- Job: blows oil vapour sideways out of a diffusion pump's jet stack into the foreline arm, as the last compression stage. The jet should leave faster than sound.
- Datum: the stack's vertical axis. The nozzle's own axis is horizontal.
- It is welded into a 44.2 hole in the stack's aluminium wall, which is 2 thick with its outside at radius 188.
- The stack is lowered into a body of 224.4 inside radius, and must pass with the nozzle in place. High on the arm's side, straight above the nozzle's place, a gauge port 64 across stands in from the body's wall; its flat inner face is 220 from the datum.
- The arm opens in the body's wall opposite, 119 across.
- Vapour: silicone oil at about 230 °C and 1.3 mbar.
- It must come clean in solvent and hold no trapped pockets.
- 150 a year.

To pass the speed of sound the vapour needs a throat and then a widening, so a plain hole in the wall will not do. The bore starts with a straight throat of 34, 6 long, and opens to 40 over the next 30. That is 5.7° a side and 1.38 times the area.

Outside it is a plain cylinder of 44, which slips into the hole with 0.2 of play and can be welded all round. The wall is 5 at the throat and 2 at the mouth.

The length is 36. With its inner end at radius 182 it stands a little proud inside the curved wall, and its mouth reaches 218. Its outer corners then pass the body's wall with about 5 to spare, but the mouth passes the face of the gauge port with only 2. The stack must be held towards the far side while the nozzle goes by the port.

It is turned from 6061 bar, which welds to the aluminium stack and grows with it. The bore is open from end to end and traps nothing.

CAD program (OpenSCAD, mm):

```openscad
// Ejector nozzle. Its axis is z here, and horizontal in the pump;
// z = 0 is the inner end, 182 from the stack's axis, and +z points outward.

$fn = 96;

NOZZLE_D = 44;
NOZZLE_L = 36;
NOZZLE_THROAT = 34;
NOZZLE_LAND = 6;
NOZZLE_MOUTH = 40;

// Section of the wall, turned about the nozzle's axis
rotate_extrude()
    polygon([
        [NOZZLE_THROAT / 2, 0],
        [NOZZLE_D / 2, 0],
        [NOZZLE_D / 2, NOZZLE_L],
        [NOZZLE_MOUTH / 2, NOZZLE_L],
        [NOZZLE_THROAT / 2, NOZZLE_LAND]
    ]);
```
